Carries one driven wheel of a 135 kg outdoor robot on its suspension. 800 a year.

- Datum: pivot axis, in the arm's middle plane; x towards the wheel, y up.
- Pivot: two flanged plain bushes, 20 bore, 23 outside, 10 long under a 30 mm flange.
- Fixed wheel axle at (120, -8): 20 mm round with flats 16 apart, above and below. It comes in from below and is clamped by a separate cap with M6 screws 18 mm either side.
- Damper eye at (92, 32): 15.6 wide, on a 10 mm pin.
- Chassis wall 47 mm inboard of the middle plane; wheel hub 26 mm outboard.
- Full bump: 1.76 kN up at the tyre, 60 mm outboard, and 2.3 kN at the damper. Motor torque peaks at 50 N m.
- Swings 5 degrees down and 11 up, in rain and grit.

The wheel stands 60 mm outside the arm, so a full bump twists it with 1.76 kN × 60 mm = 106 N m. That decides the width. At 30 mm the two bushes sit 20 mm apart and take up to 5.6 kN, or 28 MPa on their bores.

I mill the arm from 6061-T6 and anodise it. Pivot bore, damper bore and axle slot then come out true to each other, which a weldment would not give without machining afterwards.

The damper sits in a fork 16 mm wide. Its two 7 mm cheeks bear on the pin at 2,300/(2 × 7 × 10) = 16 MPa. The axle slot is open below and 15.7 mm deep for flats 16 apart, so the cap presses on the axle before it meets the arm. Two blind M6 threads take its screws. A slot of 44 × 14 through the web saves 46 g.

CAD program (CadQuery, mm):

```python
"""Swing arm."""

import cadquery as cq

SIDES = (-1, 1)
PITCH = {2: 0.4, 3: 0.5, 4: 0.7, 5: 0.8, 6: 1, 8: 1.25, 12: 1, 16: 1.5, 25: 1.5}  # ISO metric: coarse up to M8, fine from M12
CORE = {2: 1.6, 3: 2.5, 4: 3.3, 5: 4.2, 6: 5, 8: 6.8, 12: 11, 16: 14.5, 25: 23.5}  # tap drills
LEAD_IN = 0.4

TYRE_D = 200
WHEEL_Y = 240
AXLE_D = 20
AXLE_FLATS = 16
ARM_W = 30
PIVOT_Y = 120
PIVOT_Z = 108
BUSH_D = 23
ARM_L, ARM_AXLE_Y, ARM_LUG, LUG_R, FORK_W = WHEEL_Y - PIVOT_Y, TYRE_D / 2 - PIVOT_Z, (92, 32), 12, 16
CLAMP_L, CLAMP_SCREW, CLAMP_GAP = 52, 18, 0.3
ARM_UNDER = ARM_AXLE_Y - AXLE_FLATS / 2 + CLAMP_GAP
ARM_HUB, ARM_WINDOW, ARM_WINDOW_X, FORK_FLOOR = 20, (44, 14), 50, 18
EYE_D = 10


def arm_blank():
    """The arm's outline through corners (x, y, radius), at full width."""
    x, y = ARM_LUG
    end = ARM_L + CLAMP_L / 2
    corners = [(-ARM_HUB, -ARM_HUB, ARM_HUB - 1), (ARM_HUB, -ARM_HUB, 20), (2 * ARM_HUB, ARM_UNDER, 20), (end, ARM_UNDER, 3), (end, 10, 8), (x + LUG_R, 15, 8),
               (x + LUG_R, y + LUG_R, LUG_R - 0.5), (x - LUG_R, y + LUG_R, LUG_R - 0.5), (x - LUG_R, 16, 8), (-ARM_HUB, ARM_HUB, ARM_HUB - 1)]
    blank = cq.Workplane("XY", origin=(0, 0, -ARM_W / 2)).polyline([p[:2] for p in corners]).close().extrude(ARM_W)
    for px, py, radius in corners:
        blank = blank.edges("|Z").edges(cq.selectors.NearestToPointSelector((px, py, 0))).fillet(radius)
    return blank


arm = (
    arm_blank()
    .faces(">Z").workplane(origin=(0, 0, 0))
    .pushPoints([(0, 0)]).hole(BUSH_D)
    .pushPoints([ARM_LUG]).hole(EYE_D)
)
# lead-ins at both ends of the bores
arm = arm.edges("%CIRCLE").filter(lambda e: e.IsClosed()).chamfer(LEAD_IN)

arm = (
    arm.faces(">Z").workplane(origin=(0, 0, 0))
    .pushPoints([(ARM_WINDOW_X, 0)]).slot2D(*ARM_WINDOW).cutBlind(-ARM_W)
)

# the damper's fork
arm = arm.cut(cq.Workplane("XY").box(60, 40, FORK_W, centered=(True, False, True)).translate((ARM_LUG[0], FORK_FLOOR, 0)))

# the axle's flats lie in this slot
arm = arm.cut(cq.Workplane("XY").box(AXLE_D + 0.1, AXLE_FLATS, ARM_W).translate((ARM_L, ARM_AXLE_Y, 0)))

# threads at their major diameter; the tap drill runs on for three pitches
screws = [(s * CLAMP_SCREW, 0) for s in SIDES]
arm = (
    arm.copyWorkplane(cq.Workplane("XZ", origin=(ARM_L, ARM_UNDER, 0)))
    .pushPoints(screws).hole(6, 15)
    .pushPoints(screws).hole(CORE[6], 15 + 3 * PITCH[6])
)

result = arm
```
